Nine metal shelves slide into a plasma chamber from the front, and some of them are live at 13.56 MHz. Please design the upright guide that carries their edges and insulates them. Three stand on each side wall: 360 a year.

Heights are from the middle of the chamber, which is 500 mm wide and high. The shelves are 2 mm sheet, 470 mm wide, with top faces every 56 mm from -219 to +229. Below the sheet their end lips are 444 mm wide and must pass between the guides. The wall has M5 threads at -140 and +140; the screws are 25 mm long and at earth potential. Live metal must stay 8 mm from earth.

A shelf with tray and parts weighs up to 37 N. It is pulled out by hand; when it is pushed home, a 6 mm pin at its back plugs into a fixed socket. Expect vacuum, oxygen or argon plasma and an estimated 120 °C.

The guide has to insulate, slide and stand heat in vacuum. PTFE does all three, but grows too much with heat, as shown below. So the guide is alumina, ground from bar at 360 a year.

It stands 25 mm off the wall, so the 444 mm lips pass with 3 mm to spare on each side. Nine slots 11 mm deep hold 10 mm of each shelf edge, leave 1 mm of side play, and keep live metal at least 14 mm from the wall. They are 2.5 mm high; both ends flare to 6.5 mm, so a shelf finds the next guide as it slides in.

If one pair of guides carried a whole shelf, each seat would see 18.5 N / (10 x 16 mm) = 0.12 MPa, which is nothing to alumina.

The screw heads sit in counterbores 10 mm deep, 5 mm below the face. The 490 mm length leaves 5 mm at each end for growth with heat, but the screws would keep a PTFE guide from using it. Warmed by 100 K, PTFE would grow about 0.000125 x 100 x 280 = 3.5 mm between the screws, whose holes give 0.5 mm, so the guide would bow off the wall and jam the shelves. Slotted holes would free it, but its end seats would still move at least 0.0125 x 229 = 2.9 mm away from the fixed sockets and strain the pins.

Alumina grows about 0.000008 x 100 x 280 = 0.2 mm between the screws, which their holes allow, and its end seats move no more than that. Shelves slide less easily on it than on PTFE, but at a friction of 0.5 the pull is still only 0.5 x 37 = 19 N. It is brittle, so its screws are tightened gently.

The model, in build123d:

```python
"""Comb, ground from alumina. Its back lies on the side wall at x = 0. Each slot flares at both ends to lead a shelf in."""

from build123d import *

ROOM = 500
LEVELS, PITCH = 8, 56
SHELF_W = 470
SHELF_T = 2
SHELF_LIP = 16
TRAY_RIM = 6
SHELF_ZS = [(k - LEVELS / 2) * PITCH + (SHELF_LIP - TRAY_RIM) / 2 for k in range(LEVELS + 1)]  # top faces
COMB_T = 25
COMB_W = 20
COMB_L = 490
MOUNT_Z = 140
COMB_SLOT, COMB_ROOT, COMB_LEAD, COMB_SEAT = SHELF_T + 0.5, (ROOM - SHELF_W) / 2 - 1, 2, 15
COMB_ZS = [z - SHELF_T + COMB_SLOT / 2 for z in SHELF_ZS]
CLEARANCE = {3: 3.4, 4: 4.5, 5: 5.5, 6: 6.6, 8: 9}  # ISO 273, medium
COUNTERBORE = {4: 8, 5: 9.5, 8: 13.5}
CUT = Mode.SUBTRACT


def across(axis, level):
    return {"X": Plane.YZ.offset(level), "Y": Plane.XZ.offset(-level), "Z": Plane.XY.offset(level)}[axis]


def prism(sketch, axis, start, end, mode=Mode.ADD):
    extrude(across(axis, min(start, end)) * sketch, amount=abs(end - start), dir=getattr(Axis, axis).direction, mode=mode)


def block(x0, x1, y0, y1, z0, z1, mode=Mode.ADD):
    with Locations(((x0 + x1) / 2, (y0 + y1) / 2, (z0 + z1) / 2)):
        Box(abs(x1 - x0), abs(y1 - y0), abs(z1 - z0), mode=mode)


def circles(d, *places):
    with BuildSketch() as sketch:
        with Locations(*(places or [(0, 0)])):
            Circle(d / 2)
    return sketch.sketch


def outline(*corners):
    """A polygon; a third number rounds that corner."""
    with BuildSketch() as sketch:
        Polygon(*[c[:2] for c in corners], align=None)
        for u, v, radius in (c for c in corners if len(c) == 3):
            fillet(sketch.vertices().sort_by_distance((u, v, 0))[0], radius)
    return sketch.sketch


def bore(d, axis, start, end, *places):
    prism(circles(d, *places), axis, start, end, CUT)


end, half = COMB_W / 2, COMB_SLOT / 2
flank = [(-end, -half - COMB_LEAD), (COMB_LEAD - end, -half), (end - COMB_LEAD, -half), (end, -half - COMB_LEAD)]
slot = outline(*flank, *[(-y, -z) for y, z in flank])
with BuildPart() as comb:
    block(-COMB_T, 0, -end, end, -COMB_L / 2, COMB_L / 2)
    for z in COMB_ZS:
        prism(Pos(0, z) * slot, "X", -COMB_T, -COMB_ROOT, CUT)
        for s in (-1, 1):
            prism(outline((s * end, z + s * (half + COMB_LEAD)), (s * (end - half - COMB_LEAD), z), (s * end, z - s * (half + COMB_LEAD))), "X", -COMB_ROOT, 0, CUT)
    bore(CLEARANCE[5], "X", -COMB_T, 0, (0, -MOUNT_Z), (0, MOUNT_Z))
    bore(COUNTERBORE[5], "X", -COMB_T, -COMB_SEAT, (0, -MOUNT_Z), (0, MOUNT_Z))

result = comb.part
```
